Please close a leak path on the robot's biggest joint drives. At the edge of each driver board stand two cable sockets side by side, and behind them are live pins that road spray could reach. Datum is the board's face, with x outward from the drive's axis.

Each socket is 30.6 mm wide, 11.8 mm high and 12.8 mm long. They are centred 16.6 mm either side of the middle, with their mouths at x = 51.3. The pins reach back to 23 mm behind the mouths. The drive's aluminium cover stands 13 mm above the board and has a 1.5 mm end wall; its notch will be cut to your outline.

Plugs must still go in and out, and their catches on top of the sockets must be reachable with a finger. There is no load beyond handling. Each robot has six of these drives, so 180 a year.

This is a small roof with thin walls and two bays, carrying no load, so it is printed from PA12 powder. 180 a year is too few to repay a mould, and nylon also insulates the pins.

The hood is 69.4 mm wide and 23 mm long, enough to cover both sockets and their pins. Each bay is 31 mm wide and 12 mm high, so 0.2 mm stays free round a socket for sealant. The roof is 2 mm thick and laps 2.5 mm over the sockets' backs. In front of that it is open, which leaves mouths and catches free.

At the rear only a lip remains, from 10.5 mm above the board upward. It meets the edge of the cover's end wall, where the joint is sealed. Below it the hood is open toward the inside of the cover, which is dry already.

The model, in build123d:

```python
"""Large socket hood. Shuts the cover's notch and roofs the sockets' pins, so that only mouths and catches lie outside. z = 0 lies on the board."""

import math
from dataclasses import dataclass, replace
from build123d import *

BEARINGS = {"MR106": (6, 10, 3), "6800": (10, 19, 5), "6801": (12, 21, 5), "6901": (12, 24, 6), "6002": (15, 32, 9), "6005": (25, 47, 12)}
DOWEL_PLAY = 0.05
BACK = (1, 0, 0)
IN = (0, 1, 0)
UP = (0, 0, 1)
DOWN = (0, 0, -1)


def facing(at, way, x=None):
    """A place whose z points the given way."""
    return Plane(at, x_dir=x, z_dir=way).location


def polar(radius, degrees):
    return radius * math.cos(math.radians(degrees)), radius * math.sin(math.radians(degrees))


def circle_of(count, across, z, way, start):
    return [facing((*polar(across / 2, start + 360 * k / count), z), way) for k in range(count)]


@dataclass
class Bolts:
    """Screws at places on a joint face, z toward their heads; grip is what lies under a head."""
    d: float
    length: float
    grip: float
    places: list
    kind: str = "ISO4762"

    def at(self, place):
        return replace(self, places=[place * p for p in self.places])


BOARD, BOARD_ROOM = 1.6, 3.5  # driver board, and the room between it and the windings
SPINDLE_SEAT = 7
GROOVE_LIP, BOARD_PLAY = (1, 0.2), 0.2  # the inner wall of the O-ring's groove: its width, and its gap under the board
CORD = 1.5  # of the O-ring, which takes up the scatter of the board's thickness
RING_MAGNET, MAGNET_GAP = (14, 24, 2), 2.5  # its ten poles cancel on the axis, where the output's magnet is read
PHASE_ANGLES = (140, 180, 220)
CLAMP_GAP = 0.2  # flange and carrier squeeze the output bearing's inner ring, ring gear and housing its outer ring, and not each other
STATOR_SCREW = (3, 4)  # two set screws key the stator, which slides in on heat paste and comes out for service
MINI_FIT = 4.2  # pitch of a Molex Mini-Fit Jr. socket
SOCKET_BODY = {"Mini-Fit": (12.8, 11.8, 23), "Micro-Fit": (9.9, 8.5, 15)}  # Molex 5569 and 43045 headers: long, high, and the room from the mouth to behind the pins
HOOD_WALL, HOOD_ROOF, HOOD_LAP, HOOD_PLAY = 1.6, 2, 2.5, 0.2  # the hood laps over the sockets' backs; sealant fills its play


@dataclass(frozen=True)
class Drive:
    """One size of joint drive. z = 0 is its mounting face, the output points to +z, the sockets to +x."""
    name: str
    drum: float
    rim: tuple  # across, long
    pilot: tuple  # across, high
    lip: float
    plate: float  # thickness of the wall that it is screwed to
    roller: tuple  # crossed roller bearing: bore, outside, width
    seal: tuple  # bore, outside, width
    spigot: float  # of the flange, in the bearing
    nub: float  # the flange's pilot
    gear: tuple  # ring gear: across, nose, long, root circle
    ratio: int
    sun: tuple  # across, flats of its hexagon shank
    shield: float
    bearing: str
    motor: tuple  # stator, air gap, rotor bore, stack, end turns
    cover: tuple  # high, wall, side walls of its socket hood
    socket: tuple  # of supply and bus: Molex family, pins in a row
    mount: tuple  # screws: count, circle, thread, length, grip
    output: tuple
    tie: tuple
    lid: tuple
    dowel: tuple  # two pins through the flange key the link to the carrier: across, long, circle, play in the link

    face = property(lambda s: s.plate + 1)
    z_gear = property(lambda s: -s.lip - s.roller[2])
    z_step = property(lambda s: s.z_gear - s.gear[1])
    z_shield = property(lambda s: s.z_step - s.gear[2])
    z_hub = property(lambda s: s.z_shield - 2 * BEARINGS[s.bearing][2])
    z_stack = property(lambda s: s.z_shield - s.shield - s.tie[2] - 0.5 - s.motor[4])
    z_tail = property(lambda s: s.z_stack - s.motor[3])
    z_board = property(lambda s: s.z_tail - s.motor[4] - BOARD_ROOM)
    z_magnet = property(lambda s: s.z_board + MAGNET_GAP)
    z_rear = property(lambda s: s.z_board - BOARD)
    z_back = property(lambda s: s.z_rear - s.cover[0])
    z_flange = property(lambda s: -s.lip - s.spigot)
    z_seal = property(lambda s: s.pilot[1] - 0.5 - s.seal[2])
    z_dowel = property(lambda s: (s.face + s.z_flange - s.dowel[1]) / 2)
    sun_seat = property(lambda s: (s.z_shield - CLAMP_GAP - SUN_SHANK - 0.5, s.z_shield - CLAMP_GAP))
    lip_bore = property(lambda s: min(s.seal[1], s.roller[1] - 3))
    dowels = property(lambda s: circle_of(2, s.dowel[2], s.z_dowel, UP, 0))
    gear_pins = property(lambda s: circle_of(2, s.tie[1], s.z_step, UP, 90 / s.mount[0]))
    o_ring = property(lambda s: s.motor[0] + 2 * GROOVE_LIP[0])
    z_groove = property(lambda s: s.z_board + 0.8 * CORD)
    recess = property(lambda s: s.o_ring + 2 * CORD + 1)
    board = property(lambda s: s.recess - BOARD_PLAY)
    spindle = property(lambda s: s.z_flange + SPINDLE_SEAT - s.z_magnet - RING_MAGNET[2])
    phases = property(lambda s: [polar((s.motor[0] + s.motor[1]) / 4, a) for a in PHASE_ANGLES])
    mount_bolts = property(lambda s: Bolts(*s.mount[2:], circle_of(*s.mount[:2], 0, UP, 180 / s.mount[0])))
    output_bolts = property(lambda s: Bolts(*s.output[2:], circle_of(*s.output[:2], s.face, UP, 180 / s.output[0])))
    tie_bolts = property(lambda s: Bolts(*s.tie[2:], s.gear[2] + s.shield, circle_of(*s.tie[:2], s.z_step, DOWN, 0)))
    lid_bolts = property(lambda s: Bolts(*s.lid[2:], circle_of(*s.lid[:2], s.z_rear, DOWN, 180 / s.lid[0])))
    stator_bolts = property(lambda s: [Bolts(*STATOR_SCREW, 0, [Rot(0, 0, a) * facing((s.drum / 2, 0, (s.z_stack + s.z_tail) / 2), BACK)], "ISO4026") for a in (-90, 90)])


LARGE = Drive("Large", drum=121, rim=(132, 10), pilot=(86, 3), lip=3, plate=9, roller=(60, 90, 13), seal=(70, 78, 5), spigot=5, nub=26,
              gear=(112, 2, 23, 88), ratio=22, sun=(19, 9), shield=4, bearing="6002", motor=(115, 84, 72, 20, 3), cover=(13, 1.5, 2.6), socket=("Mini-Fit", 7),
              mount=(8, 106, 5, 12, 3.8), output=(8, 46, 6, 30, 4.8), tie=(8, 101, 5, 35), lid=(4, 126.5, 3, 8, 3), dowel=(5, 28, 50, DOWEL_PLAY))
SMALL = Drive("Small", drum=64, rim=(74, 7), pilot=(50, 3), lip=3, plate=6, roller=(35, 46, 5), seal=(40, 47, 4), spigot=2, nub=14,
              gear=(58, 3, 12, 45), ratio=25, sun=(12, 6), shield=3, bearing="6800", motor=(60, 42, 34, 11, 2), cover=(7.5, 1.2, HOOD_WALL), socket=("Micro-Fit", 2),
              mount=(8, 58, 3, 8, 2.8), output=(6, 26, 4, 20, 3), tie=(8, 52, 2.5, 20), lid=(3, 70, 2, 6, 2.5), dowel=(3, 18, 28, DOWEL_PLAY))
SUN_SHANK = 8


def contour(runs):
    """A face bounded by arcs (start, middle, end) or sharp corners, joined by straight lines."""
    with BuildSketch() as sketch:
        with BuildLine():
            for (a, m, b), (c, _, _) in zip(runs, runs[1:] + runs[:1]):
                if (b - a).length > 1e-4:
                    ThreePointArc(a, m, b)
                if (c - b).length > 1e-4:
                    Line(b, c)
        make_face()
    return sketch.sketch


def outline(points):
    """A polygon of (u, v, corner radius)."""
    runs = []
    for before, (u, v, r), after in zip(points[-1:] + points[:-1], points, points[1:] + points[:1]):
        p = Vector(u, v)
        a, b = (Vector(*before[:2]) - p).normalized(), (Vector(*after[:2]) - p).normalized()
        half = math.acos(max(-1, a.dot(b))) / 2
        runs.append((p + a * (r / math.tan(half)), p + (a + b).normalized() * (r / math.sin(half) - r), p + b * (r / math.tan(half))) if r else (p, p, p))
    return contour(runs)


def window(u0, u1, v0, v1, r=0):
    return outline([(u0, v0, r), (u1, v0, r), (u1, v1, r), (u0, v1, r)])


def pad(sketch, axis, start, end, mode=Mode.ADD):
    """Extrudes a sketch along X (drawn in y, z), Y (in x, z) or Z (in x, y) from start to end."""
    plane, way = {"X": (Plane.YZ, Vector(BACK)), "Y": (Plane.XZ, Vector(IN)), "Z": (Plane.XY, Vector(UP))}[axis]
    extrude(Pos(way * min(start, end)) * (plane * sketch), abs(end - start), dir=way, mode=mode)


def pocket(sketch, axis, start=-1000, end=1000):
    pad(sketch, axis, start, end, Mode.SUBTRACT)


def hood_outline(d, end, more=0):
    aside, half, mouth = socket_sizes(d)
    rear, side, corner = mouth - SOCKET_BODY[d.socket[0]][2] - more, aside + half + HOOD_PLAY + d.cover[2] + more, 2.5 + more
    return outline([(rear, -side, corner), (end, -side, 0), (end, side, 0), (rear, side, corner)])


def socket_sizes(d):
    """The two bus sockets stand side by side at the board's edge: how far aside, their half width, and the x of their mouths."""
    pins = d.socket[1] * MINI_FIT / 2
    aside, half = (6, 5) if d is SMALL else (pins + 1.9, pins + 0.6)
    return aside, half, round(math.sqrt((d.board / 2) ** 2 - (aside + half) ** 2), 1)


d = LARGE

(aside, half, mouth), (long, high, reach) = socket_sizes(d), SOCKET_BODY[d.socket[0]]
bay, roof, back = half + HOOD_PLAY, high + HOOD_PLAY, mouth - long
with BuildPart() as part:
    pad(hood_outline(d, mouth), "Z", 0, roof + HOOD_ROOF)
    pocket(window(0, mouth - reach + HOOD_WALL, -aside - bay, aside + bay), "Z", 0, d.cover[0] - 2.5)
    for y in (-aside, aside):
        pocket(window(mouth - reach + HOOD_WALL, mouth, y - bay, y + bay), "Z", 0, roof)
        pocket(window(back + HOOD_LAP, mouth, y - bay, y + bay), "Z")

result = part.part
```
